The two halves of an articulated vehicle hinge on two forks. In one fork, a spherical bearing must be kept central on its pin; this part fills the space on each side of it. Datum: middle of the fork, along the pin.

- Fork faces at ±28 mm, where the pin's bore opens to 62 mm.
- Bearing inner ring: faces at ±22 mm, 66.8 mm across.
- Pin: 59.96 mm in diameter, pushed in from one side after the other pieces are in line.
- A circlip with an 82 mm opening surrounds the space from 18 to 21 mm.
- Side load: 11.8 kN, when the vehicle skids round. Ring and fork do not turn against each other.
- Grease, with some water and grit.
- 40 a year.

Between ring and fork there is 6 mm on each side. I make the spacer 5.75 mm thick, so the bearing has 0.5 mm of play in all. Without play the ring could not be brought between the fork's faces.

It is turned from S355 tube and zinc plated against the water. The bore is 60.3 mm, 0.34 mm over the pin, so the spacer needs no exact centring while the pin goes in. The outside is 68 mm. That reaches past the rim of the ring's face, yet is 7 mm smaller all round than the circlip's opening, so the two cannot touch.

The 11.8 kN presses the smaller end face on the fork, between 62 and 67 mm in diameter: 11,800 / 507 = 23 MPa, low for this steel. That end has 0.5 mm chamfers inside and out. Nothing turns against the spacer, so it needs no hardening.

The part in CadQuery (millimetres):

```python
"""Pin spacer. z = 0 is its face on the bearing's inner ring, 22 mm from the middle of the fork; z runs along the pin to the fork's face."""

import cadquery as cq

FORK_GAP = 56
PITCH_RING = 44
SPACER_T = (FORK_GAP - PITCH_RING) / 2 - 0.25
SPACER_OUT, SPACER_IN = [(34, 0), (34, SPACER_T - 0.5), (33.5, SPACER_T)], [(30.15, 0), (30.15, SPACER_T - 0.5), (30.65, SPACER_T)]

result = (
    cq.Workplane("XZ")
    .polyline(SPACER_OUT + SPACER_IN[::-1])
    .close()
    .revolve(360, (0, 0), (0, 1))
)
```
